Four equal arms guide the sprung drive unit of a forklift up and down, in two parallel pairs, each pair joined by a round cross tie of 38 mm diameter that meets the arms 95 mm from the frame pivot. Each arm swings up to 4° on 20 mm shoulder screws, one in the frame and one in the drive unit 220 mm away, and has 20 mm between the bracket's face and the screw's head. Under full traction an arm carries about 10 kN along its length in either direction, and with the wheel turned across, the four share 3.5 kN sideways; they work at −25 °C in spray without greasing, and 800 are needed a year.

The swing is small, the load reverses and nobody greases it, so each eye gets a PTFE-lined bush of 20 × 23 × 15 mm. The arm itself is a plain slot shape, laser cut from S355 plate.

Plate of 19.05 mm leaves just under 0.5 mm on each side of the 20 mm space. The arm moves freely but cannot wander, and the 15 mm bush stays inside its faces.

That leaves the sideways push, which the bush cannot take. The bush ends 2 mm inside each face, so with plain faces about 0.9 kN per arm would press the plate on the screw's head or the bracket, steel on steel and dry, where it would wear and rust. Each eye therefore has a recess 36 mm across and 1.2 mm deep in both faces, for an acetal washer of 20.5 × 35 × 1.5 mm, four to an arm. The washer stands 0.3 mm proud and leaves just under 0.2 mm of play on each side; the bush still ends 0.8 mm below the recess's floor.

At 60 mm wide, the section beside a 23 mm eye is 37 × 19.05 = 705 mm², less 2 × 13 × 1.2 = 31 mm² for the recesses. The 10 kN gives 15 MPa on the 674 mm² that remain. Pressure in the bush is 10,000/(20 × 15) = 33 MPa. The width is there for the sideways push, which bends the arm at the cross tie, and it gives the tie's weld a broad face.

Both eyes are finished in line after the arm is welded to its tie, because welding would pull them out of parallel. The program draws them at their finished 23 mm; the laser cuts them at 20 mm, to leave metal for boring. The recesses are cut in the same setting as the eyes are bored, so that their floors lie square to the screws.

The part in build123d (millimetres):

```python
"""Link, with its eyes at their finished size."""

from build123d import *

T19 = 19.05
BUSH_D = 23
LINK_L = 220
LINK_W = 60
RECESS_D, RECESS_DEEP = 36, 1.2  # for an acetal thrust washer 20.5 x 35 x 1.5
CUT = Mode.SUBTRACT
REAR = (1, 0, 0)
LEFT = (0, -1, 0)


def side(y=0, x=0, z=0):
    """A sketch plane for (x, z) at y, facing -y; the point (x, z) is the piece's origin."""
    return Plane(origin=(-x, y, -z), x_dir=REAR, z_dir=LEFT)


with BuildPart() as part:
    with BuildSketch(side(T19 / 2)):
        SlotCenterPoint((LINK_L / 2, 0), (0, 0), LINK_W)
        with Locations((0, 0), (LINK_L, 0)):
            Circle(BUSH_D / 2, mode=CUT)
    extrude(amount=T19)
    for y in (T19 / 2, RECESS_DEEP - T19 / 2):  # a recess round each eye, in both faces
        with BuildSketch(side(y)):
            with Locations((0, 0), (LINK_L, 0)):
                Circle(RECESS_D / 2)
        extrude(amount=RECESS_DEEP, mode=CUT)

result = part.part
```
